The live pole of a C13 outlet needs its contact. It carries 10 A from a relay's lead to the plug, and the lead must come off again when the relay board is serviced.

Measure from the seat the contact stands on, z toward the plug, pin centred on x = y = 0. The pin is 4 mm wide in x and 2 mm thick in y. The pocket runs from x -2.95 to 4.55 and y ±3, and is 18.5 mm high. A rib over x 3.2 to 4.55 sits 4.7 mm above the seat. The seat is a pad on the cap that closes the outlet's back; a window for the tail runs through pad and cap, 4 mm deep, from x -2.95 to 2.15 and y -2.1 to 3.

The lead ends in a push-on terminal for an IEC 61210 tab of 4.8 x 0.8 mm. It arrives from behind, centred at x -0.4, y 2.45, grips 6.4 mm and stops at z -15. The three pins of a plug should together take 10 to 60 N to withdraw. Volume is 80,000 a year.

A lead that must come off rules out solder, so the contact's own tail becomes the tab. That fixes the strip at 0.8 mm, and phosphor bronze gives it the spring for the fingers. A progressive die makes it, and it is tinned.

The tail runs straight back from one wall of the contact, 4.8 mm wide, to z -15. Its corners are cut by 0.8 mm to lead the terminal on, and a 1.4 mm hole catches the terminal's dimple. At the hole 2.7 mm² remain, or 3.7 A/mm² at 10 A.

At the front, two fingers 4.8 mm wide stand 1.2 mm apart and flare at the tips. The pin opens each by 0.4 mm. I estimate 14 N a finger, so 14 to 38 N for three pins at friction of 0.17 to 0.45, to be tested.

The U-shaped foot is 4.7 mm high; the rib above it stops the plug from pulling the contact out.

The model, in FreeCAD:

```python
"""C13 live contact."""

from math import cos, radians, sin

import FreeCAD as App
import Part
from FreeCAD import Vector

PIN, WALL = 4, (-2.8, 2)  # IEC 60320 C13, sheet F
OUTLET_BACK = 19
CAP_PAD = 2
SEAT = OUTLET_BACK - CAP_PAD  # z = 0; its depth, like TAB_DEPTH, counts from the face of the panel. The outlet's face stands 4 in front of that, over 5 from the contact's tips
T, R, GAP, FOOT, ROOT = 0.8, 1.6, 4.1, 4.7, 5.7
FINGER, LEAN, TIP, FLARE = 8.5, 10.5, 1.8, 30
TAB, TAB_GRIP, TAB_DEPTH, TAB_LEAD = 4.8, 6.4, 32, 0.8  # IEC 61210 tab 4.8 x 0.8


def finger_line():
    """The middle line of a contact's wall and finger: foot, root, throat, tip."""
    y, z = (GAP + T) / 2, ROOT
    throat = (y - FINGER * sin(radians(LEAN)), z + FINGER * cos(radians(LEAN)))
    tip = (throat[0] + TIP * sin(radians(FLARE)), throat[1] + TIP * cos(radians(FLARE)))
    return [(y, 0), (y, z), throat, tip]


def finger_side(aside):
    """The finger's middle line moved aside, with sharp corners."""
    turns = [0, 0, -LEAN, FLARE, FLARE]
    points = []
    for (y, z), before, after in zip(finger_line(), turns, turns[1:]):
        middle, half = radians(before + after) / 2, radians(after - before) / 2
        points.append((y + aside * cos(middle) / cos(half), z - aside * sin(middle) / cos(half)))
    return points


def tail_outline():
    """The flat part of the contact's tail: a tab for the live lead."""
    end = WALL[1]
    start, tip = end - TAB, SEAT - TAB_DEPTH
    return [(start, 0), (start, tip + TAB_LEAD), (start + TAB_LEAD, tip), (end - TAB_LEAD, tip), (end, tip + TAB_LEAD), (end, 0)]


def foot_block(x, length, width, radius):
    """A block from x on, with its two upright edges at the far end rounded."""
    block = Part.makeBox(length, width, FOOT, Vector(x, -width / 2, 0))
    edges = [
        e for e in block.Edges
        if e.BoundBox.ZLength > FOOT / 2 and e.CenterOfMass.x > x + length / 2
    ]
    return block.makeFillet(radius, edges)


start, end = WALL

# wall and finger, bent at the root and the throat
inner, outer = finger_side(-T / 2), finger_side(T / 2)
points = [Vector(start, y, z) for y, z in inner + outer[::-1]]
finger = Part.Face(Part.makePolygon(points + points[:1])).extrude(Vector(end - start, 0, 0))
for (y, z), radius in [(inner[1], R), (outer[1], R + T), (inner[2], R + T), (outer[2], R)]:
    corner = Vector((start + end) / 2, y, z)
    edge = min(finger.Edges, key=lambda e: e.CenterOfMass.distanceToPoint(corner))
    finger = finger.makeFillet(radius, [edge])

# the U that joins the two walls at the foot
back = end + R + T
foot = foot_block(back - PIN, PIN, GAP + 2 * T, R + T)
foot_space = foot_block(back - PIN, PIN - T, GAP, R)
foot = foot.cut(foot_space)

# the tab, with a hole for the terminal's dimple
points = [Vector(x, GAP / 2, z) for x, z in tail_outline()]
tail = Part.Face(Part.makePolygon(points + points[:1])).extrude(Vector(0, T, 0))
hole = Part.makeCylinder(
    1.4 / 2,
    T + 2,
    Vector(end - TAB / 2, GAP / 2 - 1, SEAT - TAB_DEPTH + TAB_GRIP / 2),
    Vector(0, 1, 0),
)
tail = tail.cut(hole)

other_finger = finger.mirror(Vector(0, 0, 0), Vector(0, 1, 0))
result = foot.multiFuse([finger, other_finger, tail]).removeSplitter()
Part.show(result)
```
